The last gear of a servo turns the horn. Heights count from the underside of its toothed wheel, in mm.
- It is driven 40:12 by a hardened pinion 15.6 away: module 0.6, 20°, shifted +0.35, from −0.3 to 6.5.
- On the pinion's axis a wheel Ø22.2 turns from 6.5 to 9.7.
- The case wall is 12.7 from the shaft's axis.
- Lower bearing 8×16×4, from −2.7 to 1.3, its inner ring on a fixed post. Upper bearing, same size, from 10.3, its outer ring in the cover.
- An O-ring 8×1 rubs at 14.3 to 15.7.
- The horn has the 8 mm, 17-tooth servo spline, from 16.2 to 21.9, and an M3 screw.
- A plastic sensor fork is pressed in from below: jaws 4.8×3 from 1.5 to 6.5, head to 10.1.
- Fixed stops at radius 9.5, ±95°, start at 6.6.
- Load: 2.95 N m, and 118 N sideways at the tip.

Wheel, shaft, spline and stop lug all carry the full 2.95 N m, so I make them one piece and avoid any joint. It is injection moulded in 42CrMo4, then tapped, hardened on its teeth, ground on its two bearing fits and blackened.

The lower bearing sits in a hub 2.7 mm below the wheel, so its middle lies below the mesh and both bearings share the load. The shaft's shoulder is 8.7 mm across. That is enough to meet the upper bearing's inner ring, and it still clears the neighbouring wheel by just under 0.2 mm.

The journal is 7.99 mm, which slips into the bearing and gives the O-ring a ground surface. At the spline's root, with the screw hole taken out, stall twists the shaft with about 50 MPa.

The lug is 2.8 mm thick. It takes 310 N at a stop, or roughly 310 MPa in bending at its foot. The fork's head is held in a tight rectangular socket, and its jaws have room to spring.

CAD program (build123d, mm):

```python
"""Output gear."""

import math
from collections import namedtuple
from build123d import *

DRAFT = 0.6
Stage = namedtuple("Stage", "module pinion wheel face backlash")
THIRD, FINAL = Stage(0.5, 11, 43, 3.2, 0.02), Stage(0.6, 12, 40, 6, 0.02)
PRESSURE_ANGLE = 20
SHIFT, ROOT_R = 0.35, 0.3  # in modules; pinions are shifted out and wheels in
FINAL_Z = 38.3
THIRD_Z = 44.8
MOULDED_PRESS = 0.08
SLIP_FIT = 0.01
COLLAR, END_FLOAT, LEAD_IN = 0.2, 0.1, 0.3  # a collar at each end of a gear takes its thrust
TRAIN_TOP = THIRD_Z + THIRD.face
COVER_BOSS_Z = TRAIN_TOP + COLLAR + 2 * END_FLOAT
STOP_R, LUG_D, LUG_H = 9.5, 2.8, 3.7
SPLINE_D, SPLINE_ROOT, SPLINE_TEETH, SPLINE_LOW, SPLINE_TOP = 7.96, 6.8, 17, 54.5, 60.2
SPLINE_LAND, SPLINE_FOOT, SPLINE_BREAK = 0.6, 0.95, 0.5
HORN_SCREW, HORN_MOUTH, HORN_THREAD, HORN_DRILL, HORN_HOLE = 3, 3.1, 7, 2.5, 9  # HORN_THREAD and HORN_HOLE are depths, the others diameters
SHOULDER_D, RELIEF_D, RELIEF = 8.7, 13.8, 0.2
HUB_D, HUB_H = 18.6, 2.7  # sets the lower bearing below the mesh, so that both bearings share its load
SHAFT_FLOAT = 0.2  # under the upper bearing, so that the case screws never clamp the balls
BEARING_BORE = 8
BEARING_D = 16
BEARING_W = 4
WHEEL_SEAT, JOURNAL_D = BEARING_D - 0.01, BEARING_BORE - SLIP_FIT  # N6 and g5
LOWER_BEARING_Z, UPPER_BEARING_Z = FINAL_Z - HUB_H, COVER_BOSS_Z + SHAFT_FLOAT
INSERT_W, INSERT_T, INSERT_HEAD, INSERT_ROOM = 4.8, 3, 3.6, (5.6, 3.4)
JAW_L = 5
INSERT_Z = LOWER_BEARING_Z + BEARING_W + RELIEF


def level(z):
    return Plane.XY.offset(z)


def discs(z, diameter, *places):
    with BuildSketch(level(z)) as plan:
        with Locations(*(places or [(0, 0)])):
            Circle(diameter / 2)
    return plan.sketch


def half_section(points, x=0):
    """A profile of (radius, height) to revolve about the upright axis at x."""
    with BuildSketch(Plane.XZ.shift_origin((x, 0, 0))) as profile:
        with BuildLine():
            Polyline(*points, close=True)
        make_face()
    return profile.sketch


def tip_diameter(module, count, shift):
    return module * (count + 2 + 2 * shift)


def gear_plan(z, module, count, shift, backlash, tip_d=None, root_d=None):
    """Involute teeth, one of them on +X."""
    angle = math.radians(PRESSURE_ANGLE)
    base = module * count / 2 * math.cos(angle)
    tip = (tip_d or tip_diameter(module, count, shift)) / 2
    root = (root_d or module * (count - 2.5 + 2 * shift)) / 2

    def flank(radius, side):
        roll = math.acos(min(base / radius, 1))
        half = (math.pi / 2 + 2 * shift * math.tan(angle) - backlash / module) / count + math.tan(angle) - angle - math.tan(roll) + roll
        return radius * math.cos(half), side * radius * math.sin(half)

    foot = max(base, root - 0.05)
    with BuildSketch() as tooth:
        with BuildLine():
            for side in (1, -1):
                ThreePointArc(flank(foot, side), flank((foot + tip) / 2, side), flank(tip, side))
            ThreePointArc(flank(tip, 1), (tip, 0), flank(tip, -1))
            Polyline(flank(foot, 1), flank(root - 0.3, 1), flank(root - 0.3, -1), flank(foot, -1))
        make_face()
    with BuildSketch(level(z)) as plan:
        Circle(root)
        with PolarLocations(0, count):
            add(tooth.sketch)
        if not root_d:
            fillet([v for v in plan.vertices() if math.hypot(v.X, v.Y) < root + 0.001], ROOT_R * module)
    return plan.sketch


def wheel_plan(z, stage):
    return gear_plan(z, stage.module, stage.wheel, -SHIFT, stage.backlash)


def spline_plan(z):
    root, tip = SPLINE_ROOT / 2, SPLINE_D / 2
    with BuildSketch(level(z)) as plan:
        Circle(root)
        with PolarLocations(0, SPLINE_TEETH):
            Polygon((root - 0.1, -SPLINE_FOOT / 2), (tip, -SPLINE_LAND / 2), (tip, SPLINE_LAND / 2), (root - 0.1, SPLINE_FOOT / 2), align=None)
    return plan.sketch


JOURNAL_LOW, JOURNAL_TOP, OUTPUT_L = UPPER_BEARING_Z - SHAFT_FLOAT - FINAL_Z, SPLINE_LOW - FINAL_Z, SPLINE_TOP - FINAL_Z
SEAT_FLOOR, SOCKET_LOW = BEARING_W - HUB_H, INSERT_Z - FINAL_Z


def output_blank():
    """The output gear without the hole for the horn screw."""
    hub, seat, shoulder, journal, tip = HUB_D / 2, WHEEL_SEAT / 2, SHOULDER_D / 2, JOURNAL_D / 2, SPLINE_D / 2
    with BuildPart() as gear:
        extrude(wheel_plan(0, FINAL), FINAL.face)
        extrude(discs(0, HUB_D), -HUB_H, taper=DRAFT)
        revolve(half_section([(0, FINAL.face), (shoulder, FINAL.face), (shoulder - 0.05, JOURNAL_LOW), (journal, JOURNAL_LOW),
                              (journal, JOURNAL_TOP - LEAD_IN), (journal - LEAD_IN, JOURNAL_TOP), (0, JOURNAL_TOP)]), Axis.Z)
        extrude(spline_plan(JOURNAL_TOP - LEAD_IN), OUTPUT_L - JOURNAL_TOP + LEAD_IN, taper=DRAFT)
        revolve(half_section([(tip - 2 * SPLINE_BREAK, OUTPUT_L + SPLINE_BREAK), (tip + SPLINE_BREAK, OUTPUT_L - 2 * SPLINE_BREAK), (tip + SPLINE_BREAK, OUTPUT_L + SPLINE_BREAK)]), Axis.Z, mode=Mode.SUBTRACT)
        extrude(discs(FINAL.face, LUG_D, (STOP_R, 0)), LUG_H, taper=DRAFT)

        # Seat of the lower bearing, room for the jaws of the drive insert and socket for its head
        revolve(half_section([(0, -HUB_H), (seat + LEAD_IN, -HUB_H), (seat, LEAD_IN - HUB_H), (seat, SEAT_FLOOR), (RELIEF_D / 2, SEAT_FLOOR),
                              (RELIEF_D / 2, SOCKET_LOW), (0, SOCKET_LOW)]), Axis.Z, mode=Mode.SUBTRACT)
        with BuildSketch(level(SOCKET_LOW)):
            RectangleRounded(*INSERT_ROOM, LEAD_IN)
        extrude(amount=JAW_L, taper=DRAFT, mode=Mode.SUBTRACT)
        with BuildSketch(level(SOCKET_LOW + JAW_L)):
            Rectangle(INSERT_W - MOULDED_PRESS, INSERT_T - MOULDED_PRESS)
        extrude(amount=INSERT_HEAD, mode=Mode.SUBTRACT)
    return gear.part


r, mouth = HORN_SCREW / 2, HORN_MOUTH / 2
point = HORN_DRILL / 2 / math.tan(math.radians(59))
with BuildPart() as gear:
    add(output_blank())
    revolve(half_section([(0, OUTPUT_L), (mouth, OUTPUT_L), (r, OUTPUT_L - mouth + r), (r, OUTPUT_L - HORN_THREAD), (HORN_DRILL / 2, OUTPUT_L - HORN_THREAD),
                          (HORN_DRILL / 2, OUTPUT_L - HORN_HOLE), (0, OUTPUT_L - HORN_HOLE - point)]), Axis.Z, mode=Mode.SUBTRACT)

result = gear.part
```
